- Seals the joint between a motor's end plate and its rear cover against water jets and oil mist.
- It lies in a groove in the plate, 2 mm wide and 1.55 mm deep. The cover closes metal to metal over it.
- Line of the groove's middle, from the shaft's axis; each straight is given by the direction it faces and its distance: 0° at 55.2; 90° at 28; 40.5° at 52; −45° at −5.3; 54° at 64.5; 90° at 55.2 mm. Bend radii between them: 5, 6.3, 5.3, 3.8 and 15 mm. The other quarters mirror this one.
- The housing nearby may reach 103 °C.
- The cover is taken off for service, so the seal must come out and go back by hand.
- 5,000 needed each year.

The line winds round the screws with bends as tight as 3.8 mm. A cord would have to be bent into them and joined, so the ring is moulded to shape in nitrile, which stands oil. Long spells at 100 °C are near its limit.

The section is 1.4 mm wide and 2 mm high. In a 1.55 mm groove that is a squeeze of 0.45 mm, or 22%. Rubber hardly changes volume, so it needs room to spread: the section of about 2.5 mm² fills some 80% of the groove's 3.1 mm², and the metal faces can still meet.

The long edges are rounded to 0.6 mm, which helps the ring into the groove and leaves a narrow sealing band at top and bottom. The mould parts at half height, so its flash stays away from both bands.

CAD program (CadQuery, mm):

```python
"""Cover gasket."""

from math import cos, radians, sin
import cadquery as cq

GASKET_W = 1.4
GASKET_T = 2
GASKET_R = 0.6
GASKET_RUNS = [(0, 55.2), (90, 28), (40.5, 52), (-45, -5.3), (54, 64.5), (90, 55.2)]  # a quarter of its line: the way that each straight faces, and its distance from the axis
GASKET_BENDS = [5, -6.3, -5.3, 3.8, 15]  # radii between them, negative round the screws


def polar(r, angle):
    return r * cos(radians(angle)), r * sin(radians(angle))


def section(*corners):
    """A closed section through (x, y, r) corners; the third number rounds that corner."""
    sketch = cq.Sketch().face(cq.Wire.makePolygon([cq.Vector(x, y, 0) for x, y, _ in corners], close=True))
    for x, y, r in corners:
        sketch = sketch.reset().vertices(cq.selectors.NearestToPointSelector((x, y, 0))).fillet(r)
    return sketch.reset()


def turned(x, y, angle):
    c, s = polar(1, angle)
    return x * c - y * s, x * s + y * c


def gasket_line(inset=0):
    """What the gasket's middle line encloses, less an inset: it follows the cover's walls, and passes inside the screws."""
    quarter = []
    for (a, p), (b, q), bend in zip(GASKET_RUNS, GASKET_RUNS[1:], GASKET_BENDS):
        c, s = polar(1, b - a)
        quarter.append((*turned(p - inset, (q - inset - (p - inset) * c) / s, a), abs(bend - inset)))
    half = quarter + [(-x, y, r) for x, y, r in quarter[::-1]]
    return section(*half, *[(-x, -y, r) for x, y, r in half])


def gasket_strip(width, thickness):
    plane = cq.Workplane("XY", origin=(0, 0, -thickness / 2))
    outer = plane.placeSketch(gasket_line(-width / 2)).extrude(thickness)
    inner = plane.placeSketch(gasket_line(width / 2)).extrude(thickness)
    return outer.cut(inner)


result = gasket_strip(GASKET_W, GASKET_T).faces("|Z").edges().fillet(GASKET_R)
```
